- Holds one end of a coil-over damper on a small road vehicle.
- Seat: flat steel, either plate or the face of a 40 mm box tube.
- The damper's eye has a ball 32 mm wide over its end faces, bored for an M10 bolt. The ring round the ball is 30 mm in diameter and 14 mm wide.
- The bolt's axis lies 22 mm from the seat and parallel to it.
- The spring pushes with up to 3.1 kN at the end of its stroke. Allow twice that for hits on the stops.
- At ride height the damper leans up to 17 degrees from square to the seat, about the bolt, and it swings up to about 11 degrees either way.
- Slush, salt and stones.
- Eighty a year.

This is a small U-bracket, so I laser-cut it from 4 mm S235 and bend up two cheeks. Mild steel bends and welds easily, and the stress at the holes is low: 6.2 kN on two cheeks gives 6,200 / (2 x 4 x 10) = 78 MPa under the bolt.

The cheeks stand 32.4 mm apart. The 0.4 mm lets the ball slip in, and the bolt then draws the cheeks onto its faces, so the damper turns on its ball and not on the bolt. The 10.2 mm hole is drilled through both cheeks after bending, which keeps the two in line whatever the bend does.

With the axis 22 mm up, the damper's ring clears the floor by 22 - 4 - 15 = 3 mm. Each cheek is 32 mm wide and ends 14 mm past the axis, with corners rounded to 12. The flat base is welded on, and the weld must also run along both bends and fill the grooves under them. The bends are 8 mm in radius outside, so the middle of each cheek stands 6 mm beyond the flat. Welded at the cut ends only, the bends would see up to 3,100 x 6 / (32 x 4² / 6) = 218 MPa, against a yield of 235, and the damper's lean would load one edge more still. Tumbling takes off the laser's burrs before coating.

The part in FreeCAD (millimetres):

```python
"""Clevis."""

import FreeCAD as App
import Part
from FreeCAD import Vector

EYE_W = 32
CLEVIS_T = 4
CLEVIS_EYE = 22
CLEVIS_W = EYE_W + 0.4  # the bolt draws the cheeks onto the damper's eye


def block(width, bottom, top, radius):
    """A block across the clevis, its two lower edges along x rounded."""
    box = Part.makeBox(32, width, top - bottom, Vector(-16, -width / 2, bottom))
    edges = [e for e in box.Edges
             if abs(e.CenterOfMass.z - bottom) < 0.01 and abs(e.CenterOfMass.x) < 0.01]
    return box.makeFillet(radius, edges)


def channel(thickness, width, height):
    """A sheet bent to a U, open at the top."""
    outside = block(width, 0, height, 2 * thickness)
    inside = block(width - 2 * thickness, thickness, height + 10, thickness)
    return outside.cut(inside)


height = CLEVIS_EYE + 14
clevis = channel(CLEVIS_T, CLEVIS_W + 2 * CLEVIS_T, height)

# round the upper corners of both cheeks
corners = [e for e in clevis.Edges
           if abs(e.CenterOfMass.z - height) < 0.01 and abs(abs(e.CenterOfMass.x) - 16) < 0.01]
clevis = clevis.makeFillet(12, corners)

# bolt hole
bolt = Part.makeCylinder(10.2 / 2, 2 * CLEVIS_W, Vector(0, -CLEVIS_W, CLEVIS_EYE), Vector(0, 1, 0))
clevis = clevis.cut(bolt)

result = clevis
Part.show(result)
```
